A robotic mower drives on two of these wheels, 100,000 a year, each taking 5 N·m and a 210 N radial shock in wet grass. Distances run outward from the wheel's inner face. The torque comes from a coupling between 13 and 24 mm: a 26 mm core with six 8 mm lobes centred on a 13 mm radius. An M8 nut with a 24 mm washer clamps the wheel against the coupling, with the washer at 27 mm. The fixed axle housing, 35.4 mm across, reaches in to 11 mm. A TPE tread, 41.5 mm wide and 192 mm across its lugs, is moulded over the rim and needs 8 mm of radius. A cap is held by three 3.5 mm screws on a 58 mm radius, seated at 32 mm.

PP-GF30 is stiff, cheap and takes a bonded TPE tread. The wheel is moulded as a dish: a 3.2 mm web at the inner face and a rim 176 mm across at its crown. The crown stands 0.6 mm proud of the rim's edges, which keys the tread sideways.

The lobed pocket has 0.15 mm of play all round. At 5 N·m each lobe passes 5000 / 13 / 6 = 64 N, carried by a wall of about 2.7 mm that follows the lobes. A 3 mm end wall lies between coupling and washer, so the nut clamps solid material.

On the inner face a recess at least 41 mm across and 12 mm deep clears the housing by 1 mm at its end. Six 2 mm ribs join hub and rim against the radial shock. Three of them also brace the posts for the cap's screws.

The part in CadQuery (millimetres):

```python
"""Wheel."""

import math
import cadquery as cq

PILOT = {4.2: 3.4, 3.5: 2.8, 2.9: 2.3}      # cored holes for thread-forming screws
WHEEL_W = 41.5
RIM_R = 88
HUB_SEAT, HUB_TOP = 13, 24                  # the driver's pocket, from the inner face
CAP_SEAT = 32
CAP_SCREW_R = 58
LOBES, LOBE_R, LOBE_D = 6, 13, 8            # teeth of the wheel driver
THREAD_D = 8


def tan(degrees):
    return math.tan(math.radians(degrees))


def peg(x, y, z0, z1, d, draft=1):
    """A round boss or core pin from its root z0 to its tip z1, d across at the tip."""
    h = abs(z1 - z0)
    return cq.Workplane(obj=cq.Solid.makeCone(d / 2 + h * tan(draft), d / 2, h, cq.Vector(x, y, z0), cq.Vector(0, 0, z1 - z0)))


def pilot(x, y, mouth, end, screw):
    """A cored hole with draft for a thread-forming screw."""
    return peg(x, y, mouth, end, PILOT[screw] - abs(end - mouth) * tan(0.55), 0.55)


def rib(x0, x1, z0, z1, t, draft=0.6):
    """A rib along x from x0 to x1, from its root z0 to its edge z1, t thick at the edge."""
    grow = 2 * (z1 - z0) * tan(draft)
    return (
        cq.Workplane("XY", origin=((x0 + x1) / 2, 0, z0))
        .rect(x1 - x0 + grow, t + grow)
        .extrude(z1 - z0, taper=draft)
    )


def star(shape, count):
    return [shape.rotate((0, 0, 0), (0, 0, 1), 360 * k / count) for k in range(count)]


def driver_teeth(z0, z1, play):
    teeth = peg(0, 0, z0, z1, 2 * LOBE_R + 2 * play, 0.6)
    for lobe in star(peg(LOBE_R, 0, z0, z1, LOBE_D + 2 * play, 0.6), LOBES):
        teeth = teeth.union(lobe)
    return teeth


RIM_FACE = [(RIM_R - 0.6, 0), (RIM_R, WHEEL_W / 2), (RIM_R - 0.6, WHEEL_W)]  # crowned, so that it keys the tread
FLOOR = 3.2

# The half section (radius, z) of the wheel
wheel = (
    cq.Workplane("XZ")
    .polyline([
        (THREAD_D / 2 + 0.2, HUB_TOP), (THREAD_D / 2 + 0.2, HUB_TOP + 3), (12, HUB_TOP + 3), (12, HUB_SEAT + 2),
        (23.5, HUB_SEAT + 2), (24, FLOOR), (RIM_R - 3.6, FLOOR), (RIM_R - 3.1, WHEEL_W), *RIM_FACE[::-1],
        (21, 0), (20.5, HUB_SEAT - 1), (8, HUB_SEAT - 1), (8, HUB_TOP),
    ])
    .close()
    .revolve(360, (0, 0, 0), (0, 1, 0))
)
wheel = wheel.edges("%CIRCLE").filter(lambda e: abs(e.Center().z - FLOOR) < 1e-3).fillet(1.5)
wheel = wheel.faces("<Z").edges(cq.selectors.RadiusNthSelector(0)).fillet(2)

# Hub, ribs and cap screw bosses
wheel = wheel.union(driver_teeth(HUB_SEAT, HUB_TOP + 3, 2.8))
spoke = rib(19, RIM_R - 2, 2, 22, 2).cut(peg(0, 0, 0, HUB_SEAT + 1, 44))
for piece in star(spoke, 6) + star(peg(CAP_SCREW_R, 0, 2, CAP_SEAT, 7.4), 3):
    wheel = wheel.union(piece)

# Driver's pocket, thread clearance and screw holes
wheel = wheel.cut(driver_teeth(HUB_SEAT - 2, HUB_TOP, 0.15))
wheel = wheel.cut(
    cq.Workplane("XY", origin=(0, 0, HUB_SEAT)).circle(THREAD_D / 2 + 0.2).extrude(WHEEL_W - HUB_SEAT)
)
for hole in star(pilot(CAP_SCREW_R, 0, CAP_SEAT, 6, 3.5), 3):
    wheel = wheel.cut(hole)

result = wheel
```
